Behind the air opening of a server's front cover, this frame holds 6 mm foam against the fans' suction, and fingers alone must free it for washing. With the origin at the opening's centre and depths taken back from the land that the foam rests on, the opening is 345.5 x 61.3 mm with a land 2 mm wide, and ribs above and below stand 65.7 mm apart. Six rigid hooks, 8 mm wide, stand at x −151, −7 and 137, top and bottom: inner faces at y ±30.6, shoulders at depth 4.0, and barbs reaching 1 mm inward at depth 9.2; the chassis lies at 19, uprights cross the opening at x −79, 17 and 113, louvres lie at y ±6.9, and 20,000 frames a year must meet UL 94 V-0.

The hooks are rigid, so the frame has to give. It is injection moulded in PC-ABS V-0, with a rim 2 mm wide and 5 mm deep that bends inward past the barbs.

At each hook the rim steps in, to stand 0.2 mm off the hook's face and lie 0.8 mm under the barb. The 5 mm depth leaves 0.2 mm between shoulders and barbs. The rim's front then lies 4.2 mm behind the land and pinches the foam on it everywhere between the hooks.

Three tabs stand on the back of the top rim, each 12 mm from a hook. A finger pushes them inward, and the frame is then drawn out from under the bottom hooks. The tabs are 5 mm high and stay 4.8 mm off the chassis.

Three cross bars hide behind the uprights and two long bars behind louvres, so they cover hardly any of the slots. A fourth cross bar stiffens the rim near the left hooks.

The part in CadQuery (millimetres):

```python
"""Filter grid.

x and y run from the opening's centre, and z forward from the grid's back, which lies 9.2 behind the land.
Of the constants, those in _XS count from the cover's middle, at x = 17, and those in _Z forward from the chassis.
"""

from math import radians, tan
import cadquery as cq

DEPTH = 35
ROOT_R = 0.5
SLOT_DRAFT = 1
RIB_DRAFT = 0.5
PLAY = 0.2  # between moulded faces that slide
GRILLE_X = -17
GRILLE_L = 346
SLOTS = 5
SLOT_H = 7
SLOT_PITCH = 13.7
GRILLE_H = (SLOTS - 1) * SLOT_PITCH + SLOT_H
UPRIGHT_PITCH = 96
LOUVRE_Z = 22  # the louvres' backs
TIE_PITCH = 24
SLOT_LEAN = (DEPTH - LOUVRE_Z) * tan(radians(SLOT_DRAFT))
THROAT_L, THROAT_H = GRILLE_L - 2 * SLOT_LEAN, GRILLE_H - 2 * SLOT_LEAN
PLENUM = 3
LAND = 2
FILTER_T = 6
SQUEEZE = 0.3
FILTER_Z = LOUVRE_Z - PLENUM  # the land round the grille, on which the grid's rim pinches the foam
GRID_L, GRID_H, GRID_T, GRID_BAR = THROAT_L + 2 * LAND, THROAT_H + 2 * LAND, 5, 2
CROSS_XS = (-6 * TIE_PITCH, -UPRIGHT_PITCH, 0, UPRIGHT_PITCH)  # the first stiffens the rim at the left hooks
GRID_Z = FILTER_Z - FILTER_T * (1 - SQUEEZE) - GRID_T
HOOK_XS = (-168, -24, 120)
HOOK_W = 8
TAB_XS = (-156, -36, 132)
TAB_W = 10
TAB_H = 5
HOOK_PLACES = [(x - GRILLE_X, side * THROAT_H / 2) for x in HOOK_XS for side in (1, -1)]


def lean(depth, angle):
    """How far a drafted wall moves over that depth."""
    return depth * tan(radians(angle))


def rounded_rects(places, length, height, radius):
    """A sketch of equal rounded rectangles, centred on the places."""
    return cq.Sketch().push(places).rect(length, height).reset().vertices().fillet(radius)


# Its rim lies behind the land, its bars behind uprights and louvres; the rim steps in round each hook
step = lean(FILTER_Z - GRID_Z, RIB_DRAFT) + PLAY
rim = (
    cq.Workplane("XY")
    .placeSketch(rounded_rects([(0, 0)], GRID_L, GRID_H, LAND))
    .extrude(GRID_T, taper=RIB_DRAFT)
)
notch_y = THROAT_H / 2 - step + LAND
notch_places = [(x - GRILLE_X, side * notch_y) for x in HOOK_XS for side in (1, -1)]
notches = (
    cq.Workplane("XY")
    .placeSketch(rounded_rects(notch_places, HOOK_W + 1, 2 * LAND, ROOT_R))
    .extrude(GRID_T, taper=-RIB_DRAFT)
)

bay_sketch = (
    cq.Sketch()
    .rect(THROAT_L, THROAT_H)
    .push([(x - GRILLE_X, 0) for x in CROSS_XS])
    .rect(GRID_BAR, GRID_H, mode="s")
    .reset()
    .push(HOOK_PLACES)
    .rect(HOOK_W + 1 + 2 * LAND, 2 * (step + LAND), mode="s")
    .reset()
    .vertices()
    .fillet(1)
)
bays = (
    cq.Workplane("XY", origin=(0, 0, GRID_T))
    .placeSketch(bay_sketch)
    .extrude(-GRID_T, taper=RIB_DRAFT)
)

# these only back the foam against the suction
bars = (
    cq.Workplane("XY")
    .pushPoints([(0, -SLOT_PITCH / 2), (0, SLOT_PITCH / 2)])
    .rect(THROAT_L + LAND, GRID_BAR)
    .extrude(GRID_T - SQUEEZE * FILTER_T, taper=RIB_DRAFT)
)

# a finger on each tab bends the top rim off its hook
tab_places = [(x - GRILLE_X, (GRID_H - LAND) / 2) for x in TAB_XS]
tabs = (
    cq.Workplane("XY")
    .placeSketch(rounded_rects(tab_places, TAB_W, LAND - PLAY, ROOT_R))
    .extrude(-TAB_H, taper=RIB_DRAFT)
)

result = rim.cut(notches).cut(bays).union(bars).union(tabs)
```
